The front cover of a small suction fan's impeller is wanted, 60,000 a year. It turns with the blades at 23,500 rpm, up to 26,000. Datum: the blade-side face of the impeller's back plate, on the axis, with heights toward the inlet. Seventeen blades of PA6-GF30 run from radius 19 to 30 mm. Their edges slope from 5.6 mm high at the inside to 4.2 mm at the rim. Each blade has a peg, 1.6 mm thick before joining, at radius 24.5 mm, which ends at 6.1 mm. The fixed inlet has a ring groove between radius 13.6 and 15.7 mm, with its floor at 11 mm, and its plate otherwise begins at 9 to 10 mm. Air must not leak back from rim to inlet more than needed. The finished rotor has to be balanced. Air may be damp.

At 26,000 rpm the rim moves at 82 m/s. A free ring of PA6-GF30 at that speed carries 1,360 x 82² = 9 MPa, well within the material, so a thin moulding will do. The wall is 1.3 mm.

The underside follows the slope of the blades, and a 0.5 mm step at radius 19 mm centres it on their inner ends. Toward the axis the wall curves up into a round eye of 14 mm radius. The eye dips into the inlet's groove with 0.4 mm of room on each side and 0.6 mm at its end. Leaking air has to turn round that edge, which holds it back.

Each peg enters a 1.4 mm hole, where its extra 0.2 mm melts into the wall under ultrasound as a shear joint. A wider recess, 0.4 mm deep, takes the peg's tip first and lines up the parts.

A ridge 1 mm high near the rim is stock to cut away for balancing, so the wall itself stays whole.

CAD program (OpenSCAD, mm):

```openscad
/*
Impeller shroud.

Z runs from the inlet toward the back plate, whose blade-side face, the brief's datum, lies at Z = 69; a height h above it is at Z = 69 - h.
*/

$fn = 120;

IMPELLER_R = 30;
EYE_R = 14;
BLADE_R = 19;
BLADES = 17;
SHROUD_T = 1.3;
EYE_Z = 58.6;
BLADE_SWEEP = 34;
BLADE_Z = 63.4;
BLADE_TIP_Z = 64.8;
PEG_D = 1.4;
PEG_Z = 62.9;
PEG_SHEAR = 0.2;
BALANCE_RIDGE = [27.6, 29.2, 1];  // from, to, high

function polar(r, angle) = [r * cos(angle), r * sin(angle)];

PEG_AT = polar((BLADE_R + IMPELLER_R) / 2, 0.6 * BLADE_SWEEP);

function xy(p) = [p[0], p[1]];
function unit(v) = v / norm(v);

// The arc of radius r that rounds corner c between its neighbours a and b.
function corner_arc(a, c, b, r, steps = 8) =
    let (
        u = unit(a - c),
        v = unit(b - c),
        half = acos(u * v) / 2,
        centre = c + unit(u + v) * r / sin(half),
        from = c + u * r / tan(half) - centre,
        to = c + v * r / tan(half) - centre,
        start = atan2(from[1], from[0]),
        sweep = atan2(from[0] * to[1] - from[1] * to[0], from * to)
    )
    [for (i = [0 : steps]) centre + polar(r, start + sweep * i / steps)];

// A closed outline; a third number rounds that corner.
module section(points) {
    n = len(points);
    polygon([
        for (i = [0 : n - 1])
            let (p = points[i])
            each len(p) == 3
                ? corner_arc(xy(points[(i + n - 1) % n]), xy(p), xy(points[(i + 1) % n]), p[2])
                : [p]
    ]);
}

// An (r, z) outline revolved about Z.
module turned(points) {
    rotate_extrude() section(points);
}

module rod(d, z0, z1) {
    translate([0, 0, z0]) cylinder(d = d, h = z1 - z0, $fn = 32);
}

function shroud_line(r) =
    BLADE_Z + (BLADE_TIP_Z - BLADE_Z) * (r - BLADE_R) / (IMPELLER_R - BLADE_R);

function under(r) = shroud_line(r) - SHROUD_T;

module impeller_shroud() {
    step = BLADE_Z + 0.5;  // the step centres the blades
    near = BALANCE_RIDGE[0];
    far = BALANCE_RIDGE[1];
    high = BALANCE_RIDGE[2];

    difference() {
        // the ridge is stock for balancing: with the rotor on its own bearings it is cut back to G6.3, 0.07 g mm for the rotor's 31 g at 26,000 rpm, and that cut is left out
        turned([
            [EYE_R, EYE_Z],
            [EYE_R + SHROUD_T - 0.05, EYE_Z],
            [EYE_R + SHROUD_T, under(EYE_R + SHROUD_T), 1.5],
            [near, under(near)],
            [near + 0.2, under(near) - high],
            [far - 0.2, under(near) - high],
            [far, under(IMPELLER_R)],
            [IMPELLER_R, under(IMPELLER_R)],
            [IMPELLER_R, BLADE_TIP_Z],
            [BLADE_R, BLADE_Z],
            [BLADE_R, step],
            [EYE_R + 0.1, step - 0.6, 3.2]
        ]);

        for (i = [0 : BLADES - 1])
            rotate([0, 0, i * 360 / BLADES]) translate(PEG_AT) {
                rod(PEG_D, PEG_Z - 1, BLADE_TIP_Z);
                rod(PEG_D + PEG_SHEAR + 0.1, shroud_line(norm(PEG_AT)) - 0.4, BLADE_TIP_Z);  // takes the peg's tip before the weld
            }
    }
}

impeller_shroud();
```
